- Part of the hand latch that locks a drone's arm open. A lever pulls this piece, which hooks over a fixed bolt and draws the joint shut.
- Datum: the centre of its 5 mm pin in the lever. The pin is 28 mm long and turns in the lever's two cheeks, which are 23.6 mm apart inside.
- The catch bolt is 5 mm thick and its centre 62.5 mm away, along the line of pull. The gap round it is 15 mm high.
- The lever's own pivot sleeve, 7.9 mm thick, is in the way: 20 mm toward the catch and 2.5 mm to the outside. Two lugs of the arm carry it; they stand 14.2 mm apart, and this piece passes between them.
- Pull: 800 N, shut. It swings 103 degrees on the lever when free.
- A light spring swings it onto the catch; fingers lift it off.
- A disc magnet of 6 x 3 mm must sit in the hook, for a sensor.
- Hosed daily. 2,000 a year.

A straight bar would run into the lever's sleeve, so the link is cranked round the outside of it. That puts its 9 mm neck 11 mm off the line of pull. With 12.7 mm of thickness the neck sees 800 x 11 / 171 = 51 MPa of bending and 7 of tension. That is low for 6061-T6. The link is milled from both faces of standard 25.4 mm flat bar, since the bosses at its eye are wider than the rest.

12.7 mm also passes the 15 mm gap at the catch, and the 14.2 mm between the lugs with 0.75 mm to spare on each side. At the eye, round bosses of 9 mm widen the link to 23.3 mm, which keeps it in the middle between the cheeks. The pin is pressed in, so it turns in the lever and can't walk out.

The hook's nose is a ramp: under the spring it rides over the bolt and drops in. A tab stands off the end for a finger. The magnet's seat is drilled into the hook's back, 6.1 mm wide and 3 deep. The fits are masked for anodising.

The part in build123d (millimetres):

```python
"""Link."""

from build123d import *

CATCH = (14.5, -59)
LINK_PIVOT = (77, -59)
LATCH_PIN = 5
HOOK_DRAW = 0.2  # what the arm springs back by at the hook, from centre to shut
LEVER_GAP = 23.6
LINK_BOSS = (9, LEVER_GAP - 0.3)
HOOK_MAGNET = (6, 3)
HOOK_MAGNET_AT = 5.5
LINK_T, LINK_CRANK = 12.7, (-6.5, -15.5)  # the link passes outside the lever's bolt


def facing(point, direction):
    return Plane(point, z_dir=direction).location


def outline(points, radius=0.0):
    """A polygon; a corner's third number is its own radius."""
    if sum(a[0] * b[1] - a[1] * b[0] for a, b in zip(points, points[1:] + points[:1])) < 0:
        points = points[::-1]
    with BuildSketch() as shape:
        Polygon(*[p[:2] for p in points], align=None)
        for p in points:
            if r := p[2] if len(p) > 2 else radius:
                fillet(shape.vertices().sort_by_distance((*p[:2], 0))[0], r)
    return shape.face()


def turned(profile):
    """A solid of revolution about z from (radius, z) corners."""
    with BuildPart() as part:
        with BuildSketch(Plane.XZ):
            Polygon(*profile, align=None)
        revolve(axis=Axis.Z)
    return part.part


def bore(place, d, depth, point=False):
    """A hole that goes down from the place; point adds the drill's cone."""
    return place * turned([(0, 0), (d / 2, 0), (d / 2, -depth), (0, -depth - 0.3 * d * point)])


HOOK = (CATCH[0] - LINK_PIVOT[0] - HOOK_DRAW + 0.07, CATCH[1] - LINK_PIVOT[1])
HOOK_BACK = [(HOOK[0] - 13.5, HOOK[1] - 2.8), (HOOK[0] - 5, HOOK[1] + 3.5)]
hook_slope = (Vector(HOOK_BACK[1]) - Vector(HOOK_BACK[0])).normalized()
hook_magnet_seat = facing(Vector(HOOK_BACK[1]) - hook_slope * HOOK_MAGNET_AT, hook_slope.rotate(Axis.Z, 90))


def link_outline():
    """Its eye at the origin; the hook opens toward the arm, its nose is a ramp that rides over the catch, and a finger tab stands off its end."""
    x, y = HOOK
    with BuildSketch() as shape:
        add(outline([(6, 6, 5), (6, -6, 5), (-12, LINK_CRANK[1], 12), (-30, LINK_CRANK[1], 20), (x - 5, y - 10, 3), (x - 10, y - 12, 1.5), (x - 13, y - 10.5, 1.5), (*HOOK_BACK[0], 2), (*HOOK_BACK[1], 2), (x - 1.1, y + 3.5, 0.8),
                     (x - 4.2, y - 2.55, 2.5), (x + 6, y - 2.55, 12), (-27, LINK_CRANK[0], 12), (-14, LINK_CRANK[0], 4), (-7, 6, 5)]))
        Circle(LATCH_PIN / 2 - 0.01, mode=Mode.SUBTRACT)
    return shape.face()


with BuildPart() as link:
    extrude(link_outline(), LINK_T / 2, both=True)
    Cylinder(LINK_BOSS[0] / 2, LINK_BOSS[1])
    Hole(LATCH_PIN / 2 - 0.01)
    add(bore(hook_magnet_seat, HOOK_MAGNET[0] + 0.1, HOOK_MAGNET[1], True), mode=Mode.SUBTRACT)

result = link.part
```
